- The thumb button that frees a centrifuge rotor from its shaft.
- Datum: rotor axis; z 0 on the floor of the handle's well.
- Well: 22.2 mm across, open at the top at z 22.
- Travel: 12 mm down, ended by the button itself landing on the floor. Pressed, it must still stand above the well.
- Spring: 14 mm across, from the floor up to z 23 at rest; it must not be squeezed below 11 mm.
- Release pin: 3.9 mm stem ending at z 23 at rest, then an M3 × 0.5 stud 7 mm long.
- Thumb force: up to 100 N, gloved.
- Must be green, and keep its colour through washing, ethanol and steam at 121 °C.
- 3,000 a year.

Anodised aluminium gives a green that is part of the surface, so I turn the button from 6061 bar in two chuckings.

At 22 mm it has 0.1 mm of play all round in the well, with room for the anodic layer. At rest its skirt hangs at z 12, which is the 12 mm of travel. A height of 25 mm puts the top 15 mm above the well at rest and 3 mm above it when pressed.

The underside is a cup, 15 mm wide and 11 mm deep. It takes the spring's upper end, and when the skirt lands, the spring still has its 11 mm. The skirt's 3.5 mm wall carries the thumb's force into the floor, so the pin doesn't have to stop it.

The hole goes 10.5 mm deep, 8 mm of it tapped for the 7 mm stud, so the stem seats before the thread runs out. The top edge is rounded to R1 for the thumb; a shallow groove runs round the side.

The model, in build123d:

```python
"""Button. Its z 0 is the skirt's lower edge, which at rest is 12 above the well's floor.

HANDLE_H and FLOOR_Z count from the handle's foot.
"""

from build123d import *

HANDLE_H = 42
FLOOR_Z = 20
CHAMFER = 0.5
BUTTON_D, BUTTON_PROUD, BUTTON_EDGE = 22, 15, 1
GROOVE_DOWN, GROOVE_R, GROOVE_DEPTH = 6, 1.5, 0.5
STROKE, CUP_D, CUP_DEPTH = 12, 15, 11
STUD_D = 3
STUD_HOLE_DEPTH = 10.5
ON_FLOOR = (Align.CENTER, Align.CENTER, Align.MIN)
BUTTON_H = HANDLE_H + BUTTON_PROUD - FLOOR_Z - STROKE

with BuildPart() as button:
    Cylinder(BUTTON_D / 2, BUTTON_H, align=ON_FLOOR)
    fillet(button.edges().sort_by(Axis.Z)[-1], BUTTON_EDGE)
    chamfer(button.edges().sort_by(Axis.Z)[0], CHAMFER)
    with Locations((0, 0, BUTTON_H - GROOVE_DOWN)):
        Torus(BUTTON_D / 2 + GROOVE_R - GROOVE_DEPTH, GROOVE_R, mode=Mode.SUBTRACT)
    with Locations(Rot(180, 0, 0)):
        CounterBoreHole(STUD_D / 2, CUP_D / 2, CUP_DEPTH, CUP_DEPTH + STUD_HOLE_DEPTH)

result = button.part
```
